A small servo turns the robot's neck by a toothed belt, and the belt's pull would bend the servo's own shaft. Please hold the free end of the pulley's stub. Zero is the pulley's axis at the top face of the neck deck. The stub is 8 mm across and ends level with that face; it takes an 8 x 19 x 6 ball bearing. The pulley's upper flange, 26 mm across, turns 8.6 mm below zero. The deck is 8 mm thick and its rear edge ends 6.4 mm short of the axis, so that the stub stands just behind it; a notch 40 mm wide, open to the rear, runs into that edge, up to 20.4 mm from the axis. M4 threads in it lie 27 mm to each side and 13 mm towards the neck. Belt tension is set first, and leaves the axis up to 1.5 mm forward or back. The belt pulls towards the neck with up to 160 N, plus its tension. Forty a year.

The bearing should sit as near the pulley as it can, so the piece is a 4 mm plate across the notch with a boss hanging down into it. The boss ends 7.5 mm below the deck's face and leaves 1.1 mm to the turning flange.

The bearing is pressed into a 19 mm seat from below, against a lip with a 16 mm hole that clears the inner ring. The boss is 25 mm across: 3 mm of wall round the seat, and over 7 mm of room to each side of the notch.

Because the axis ends where the belt puts it, the screw holes are slots with 1.5 mm of travel each way along the belt. The bridge finds its place on the stub and is then tightened.

It is milled from aluminium plate, with the seat bored in the same set-up, so that the bearing stands square to the plate.

The part in OpenSCAD (millimetres):

```openscad
// Pulley bridge. It lies over the deck's notch with its boss down, and is screwed tight where the tensioned belt has left the pulley.
//
// It is drawn upside down: z = 0 is the plate's upper face, 4 mm above the deck's, z points down and y towards the neck.

$fn = 96;
eps = 0.01;

IDLER_BEARING = [8, 19, 6];
PRESS = 0.02;
BELT_SLIDE = [-6, 1.5];
// its bearing, just above the pulley, takes three quarters of the belt's pull off the servo
BRIDGE_T = 4;
BRIDGE_H = 11.5;
BRIDGE_R = 12.5;
BRIDGE_SCREWS = [[-27, 13], [27, 13]];
CLEAR_M4 = 4.5;  // ISO 273 clearance hole

function unit(v) = v / norm(v);

// The arc that rounds corner p between its neighbours a and b, counterclockwise.
function corner(a, p, b, r, steps = 24) =
    let (
        u = unit(a - p),
        v = unit(b - p),
        half = acos(u * v) / 2,
        centre = p + unit(u + v) * r / sin(half),
        middle = atan2(-u.y - v.y, -u.x - v.x)
    )
    [for (i = [0 : steps])
        let (t = middle + (90 - half) * (2 * i / steps - 1))
        centre + r * [cos(t), sin(t)]];

// A convex polygon through [x, y, corner radius], counterclockwise.
module outline(points) {
    n = len(points);
    xy = [for (p = points) [p[0], p[1]]];
    polygon([for (i = [0 : n - 1])
        each corner(xy[(i + n - 1) % n], xy[i], xy[(i + 1) % n], points[i][2])]);
}

function both_sides(points) = concat(
    points,
    [for (i = [len(points) - 1 : -1 : 0]) [-points[i][0], points[i][1], points[i][2]]]
);

IDLER_LIP = 16;

module bridge_outline() {
    x = BRIDGE_SCREWS[1][0];
    y = BRIDGE_SCREWS[1][1];
    outline(both_sides([[9, -BRIDGE_R - 0.5, 10], [x + 7, y - 6, 5], [x + 7, y + 8, 5]]));
}

module bridge_slots() {
    for (p = BRIDGE_SCREWS)
        translate(p)
            hull()
                for (y = [-BELT_SLIDE[1], BELT_SLIDE[1]])
                    translate([0, y]) circle(d = CLEAR_M4);
}

module bridge() {
    difference() {
        union() {
            linear_extrude(BRIDGE_T)
                difference() {
                    bridge_outline();
                    bridge_slots();
                }
            cylinder(r = BRIDGE_R, h = BRIDGE_H);
        }
        translate([0, 0, -eps])
            cylinder(d = IDLER_LIP, h = BRIDGE_H + 2 * eps);
        translate([0, 0, BRIDGE_H - IDLER_BEARING[2]])
            cylinder(d = IDLER_BEARING[1] - PRESS / 2, h = IDLER_BEARING[2] + eps);  // seat 19 N7
    }
}

bridge();
```
